- Inner half of a linear carriage: joins four guide blocks, a ball nut and the table above. Datum: carriage centre; z from the base's underside.
- Blocks 44 wide, tops z 60, at x ±54, y ±62.5; M5 at 32 × 36, 6 deep; grease ports at x ±54, y ±31.5.
- Nut on x 0, z 46: body 40 × 73, flange 62 × 12 with 48 flats, six M6 on 51, grease port at x 24.5, z 56.1.
- Table on z 78, 88 wide: M6 at x ±37, y 0, ±60; 8 mm pins at (−25, −54), (25, 54); grease arrives at x 24.5, y −25 (nut) and 25 (blocks).
- Bumpers at x ±48, z 69.5, faces 660 apart; travel between them 470.
- Room: trough x ±33.5, floor z 16; walls x ±77.5; covers from z 73 outside x 72, z 80 inside.
- Carries 1177 N, down or sideways, with 589 N·m roll, 785 N·m pitch or 785 N·m yaw, and up to 3.9 kN thrust. 600 a year.

The bumpers fix the length: 660 − 470 = 190. The section is constant, so it is extruded in 6061; seats, pocket, bore and grooves are cut afterwards.

A central boss, 64 wide, hangs between the blocks. Both rows lie against its sides, so a shoulder takes side load either way. It reaches down to z 21, which leaves 4.75 under the nut's bore.

The nut's flange is sunk 21 into the end. Flange and screw heads need 18, so they stay 3 behind the face that meets the bumpers. The bore is 40.5 for a 40 body: the nut centres itself on the screw before its flange is tightened.

Deep counterbores leave 5 under each block screw's head, so an M5 × 10 enters the block by 5 of its 6.

Grooves in the top, closed by the table, fork twice and give all four blocks an equally long grease path. Slanted holes finish it. A separate drilling feeds the nut.

CAD program (FreeCAD, mm):

```python
"""Saddle."""

import math
import FreeCAD as App
import Part
from FreeCAD import Vector

PITCH = {3: 0.5, 4: 0.7, 5: 0.8, 6: 1, 8: 1.25}
CORE = {3: 2.5, 4: 3.3, 5: 4.2, 6: 5, 8: 6.8}
CLEAR = {3: 3.4, 4: 4.5, 5: 5.5, 6: 6.6}
COUNTERBORE = {3: 6.5, 4: 8, 5: 9.5, 6: 11}
BLOCK_M = 5
NUT_M = 6
TABLE_M = 6
TABLE_PIN_D = 8
TABLE_PIN_HOLE = 10.5
LEAD_IN = 0.5
BODY_L = 758
AXIS_Z = 46
STROKE = 450
OVERTRAVEL = 10  # to the bumpers, at each end of the stroke
HOME_Y = (BODY_L - STROKE) / 2  # the carriage's centre
DECK_Z = 30
DIE_R, DIE_TIP_R = 2, 0.5  # inner corners and edges of the extrusions
RAIL_X = 54
BLOCK_Y = 62.5
BLOCK_W = 44
BLOCK_H = 30
BLOCK_HOLES = (32, 36)
GALLERY_D = 4.5
RISER_D = 4
FEED_W, FEED_DEEP, FEED_D, FEED_L, FEED_ANGLE = 4, 1.5, 2.5, 28, 45  # grooves in the saddle's back, and slanted holes from them to the blocks
BLOCK_PORT_Y = 31
NUT_PORT_CIRCLE = 53
NUT_PORT_ANGLE = 22.5
RING_BORE, RING_CORD, RING_SEAT = 4.5, 1.5, 1.15  # an O-ring at each of the five ports
RING_D = RING_BORE + 2 * RING_CORD
NUT_D = 40
NUT_CIRCLE = 51
NUT_SEAT_D = NUT_D + 0.5  # the nut centres itself on the screw before its flange is tightened
HOUSING_L = 40
BUMPER_GIVE = 9  # then the saddle's end lands on the housing's boss
SADDLE_L = 2 * (HOME_Y - OVERTRAVEL - BUMPER_GIVE - HOUSING_L)
SADDLE_X, SADDLE_BACK_X, SADDLE_WING_Z, SADDLE_Z, SADDLE_SEAT = 76, 63, 71, 78, 5
FLANGE_SINK, FLANGE_ROOM_Z, FLANGE_ROOM_R = 21, 71, 10.5  # the nut's flange and its screws lie 3 behind the saddle's end
FLANGE_Y = FLANGE_SINK - SADDLE_L / 2
BOSS_X, BLOCK_Z = RAIL_X - BLOCK_W / 2, DECK_Z + BLOCK_H
BOSS_Z, BOSS_CHAMFER, BOSS_HOLE, NUT_SEAT_L, NUT_THREAD = 21, 6, 38, 75, 15
TABLE_BOLT_X = 37
TABLE_BOLT_Y = 60
TABLE_PIN_X = 25
TABLE_PIN_Y = 54
FLAG_SCREW_Y = 25
DOWN = Vector(0, 0, -1)
FAR = Vector(0, 1, 0)
SIDES = (-1, 1)


def on_circle(d, angles=(45, 135, 225, 315)):
    return [(d / 2 * math.cos(math.radians(a)), d / 2 * math.sin(math.radians(a))) for a in angles]


def row(pitch, count, middle=0):
    return [middle + pitch * (k - (count - 1) / 2) for k in range(count)]


BLOCKS = [(s * RAIL_X, e * BLOCK_Y) for e in SIDES for s in SIDES]
BLOCK_TAPS = [(u, v) for u in row(BLOCK_HOLES[0], 2) for v in row(BLOCK_HOLES[1], 2)]
BLOCK_SCREWS = [(x + u, y + v) for x, y in BLOCKS for u, v in BLOCK_TAPS]
NUT_SCREWS = on_circle(NUT_CIRCLE, (0, 45, 135, 180, 225, 315))
TABLE_BOLTS = [(s * TABLE_BOLT_X, y) for s in SIDES for y in row(TABLE_BOLT_Y, 3)]
TABLE_PINS = [(s * TABLE_PIN_X, s * TABLE_PIN_Y) for s in SIDES]
(RISER_X, NUT_PORT_UP), = on_circle(NUT_PORT_CIRCLE, [NUT_PORT_ANGLE])
NUT_RISER, BLOCK_RISER = [(RISER_X, e * FLAG_SCREW_Y) for e in SIDES]
NUT_PORT = Vector(RISER_X, FLANGE_Y, AXIS_Z + NUT_PORT_UP)
FEED_X, FEED_Y = RAIL_X - (SADDLE_Z - BLOCK_Z) * math.tan(math.radians(FEED_ANGLE)), row(2 * (BLOCK_Y - BLOCK_PORT_Y), 2)
FEED_GROOVES = [(BLOCK_RISER, (0, 0)), *[((s * FEED_X, y), (s * RISER_X, 0)) for s in SIDES for y in FEED_Y]]  # into the cross groove
FEED_HOLES = [(Vector(s * FEED_X, y, SADDLE_Z), Vector(s * math.sin(math.radians(FEED_ANGLE)), 0, -math.cos(math.radians(FEED_ANGLE))))
              for y in FEED_Y for s in SIDES]


def corners(solid, points):
    """The lengthwise edges of an extrusion at points of its cross-section."""
    return [e for e in solid.Edges if abs(e.CenterOfMass.y) < 0.01
            and any(math.hypot(e.CenterOfMass.x - x, e.CenterOfMass.z - z) < 0.01 for x, z in points)]


def both_sides(half):
    """A symmetric outline from its right half, which is listed upward."""
    return [*half, *[(-x, z) for x, z in reversed(half)]]


def bored(mouths, way, d, depth):
    return [Part.makeCylinder(d / 2, depth, at, way) for at in mouths]


def drilled(mouths, way, d, depth):
    """Blind holes that end in the drill's point."""
    return bored(mouths, way, d, depth) + [Part.makeCone(d / 2, 0, 0.3 * d, at + way * depth, way) for at in mouths]


def tapped(mouths, way, m, depth):
    """Blind threads, drilled three pitches deeper."""
    return drilled(mouths, way, CORE[m], depth + 3 * PITCH[m]) + bored(mouths, way, m, depth)


def seat(mouth, way, d, depth):
    """A fitting bore with its lead-in."""
    return bored([mouth], way, d, depth) + [Part.makeCone(d / 2 + LEAD_IN, d / 2, LEAD_IN, mouth, way)]


def counterbored(mouths, way, m, sink, depth):
    return bored(mouths, way, COUNTERBORE[m], sink) + bored(mouths, way, CLEAR[m], depth)


def on_back(points):
    return [Vector(x, y, SADDLE_Z) for x, y in points]


def saddle_body():
    """Both rows of blocks lie against the boss, so that a shoulder takes a side load either way."""
    outline = both_sides([(BOSS_X - BOSS_CHAMFER, BOSS_Z), (BOSS_X, BOSS_Z + BOSS_CHAMFER), (BOSS_X, BLOCK_Z), (SADDLE_X, BLOCK_Z),
                          (SADDLE_X, SADDLE_WING_Z), (SADDLE_BACK_X, SADDLE_WING_Z), (SADDLE_BACK_X, SADDLE_Z)])
    points = [Vector(x, -SADDLE_L / 2, z) for x, z in outline]
    body = Part.Face(Part.makePolygon(points + points[:1])).extrude(FAR * SADDLE_L)
    body = body.makeFillet(DIE_R / 2, corners(body, both_sides([(BOSS_X - BOSS_CHAMFER, BOSS_Z), (SADDLE_BACK_X, SADDLE_WING_Z)])))
    body = body.makeFillet(DIE_TIP_R, corners(body, both_sides([(SADDLE_X, SADDLE_WING_Z)])))
    return body.cut(Part.makeCylinder(BOSS_HOLE / 2, SADDLE_L, Vector(0, -SADDLE_L / 2, AXIS_Z), FAR))


def flange_room():
    room = Part.makeBox(2 * BOSS_X, FLANGE_SINK, FLANGE_ROOM_Z, Vector(-BOSS_X, -SADDLE_L / 2, 0))
    upper = [e for e in room.Edges if e.CenterOfMass.z > FLANGE_ROOM_Z - 0.01 and abs(e.CenterOfMass.x) > BOSS_X - 0.01]
    return room.makeFillet(FLANGE_ROOM_R, upper)


def feed_groove(start, end):
    """A groove with a round start; its square end lies within the cross groove."""
    start, end = on_back([start, end])
    along = (end - start).normalize() * (FEED_W / 2)
    side = Vector(-along.y, along.x, 0)
    tip = Part.Arc(start + side, start - along, start - side).toShape()
    flanks = Part.makePolygon([start - side, end - side, end + side, start + side])
    return Part.Face(Part.Wire([tip, flanks])).extrude(DOWN * FEED_DEEP)


thick = SADDLE_Z - BLOCK_Z
cuts = [flange_room()]  # room for the nut's flange
cuts += seat(Vector(0, FLANGE_Y, AXIS_Z), FAR, NUT_SEAT_D, NUT_SEAT_L)  # for the nut's body
cuts += tapped([Vector(x, FLANGE_Y, AXIS_Z + z) for x, z in NUT_SCREWS], FAR, NUT_M, NUT_THREAD)
cuts += counterbored(on_back(BLOCK_SCREWS), DOWN, BLOCK_M, thick - SADDLE_SEAT, thick)
cuts += bored(on_back(TABLE_BOLTS), DOWN, TABLE_M, thick)  # tapped through
cuts += drilled(on_back(TABLE_PINS), DOWN, TABLE_PIN_D, TABLE_PIN_HOLE)
cuts += drilled(on_back([NUT_RISER]), DOWN, GALLERY_D, SADDLE_Z - NUT_PORT.z + GALLERY_D / 2)  # grease to the nut
cuts += bored([NUT_PORT], FAR, RISER_D, NUT_RISER[1] - FLANGE_Y)
cuts += bored([NUT_PORT], FAR, RING_D, RING_SEAT)
# grease to the blocks; the table's neck closes the grooves
cuts.append(Part.makeBox(2 * RISER_X + FEED_W, FEED_W, FEED_DEEP, Vector(-RISER_X - FEED_W / 2, -FEED_W / 2, SADDLE_Z - FEED_DEEP)))
cuts += [feed_groove(start, end) for start, end in FEED_GROOVES]
cuts += [Part.makeCylinder(FEED_D / 2, 2 * FEED_L, mouth - way * FEED_L, way) for mouth, way in FEED_HOLES]

saddle = saddle_body()
for tool in cuts:
    saddle = saddle.cut(tool)

result = saddle.removeSplitter()
Part.show(result)
```
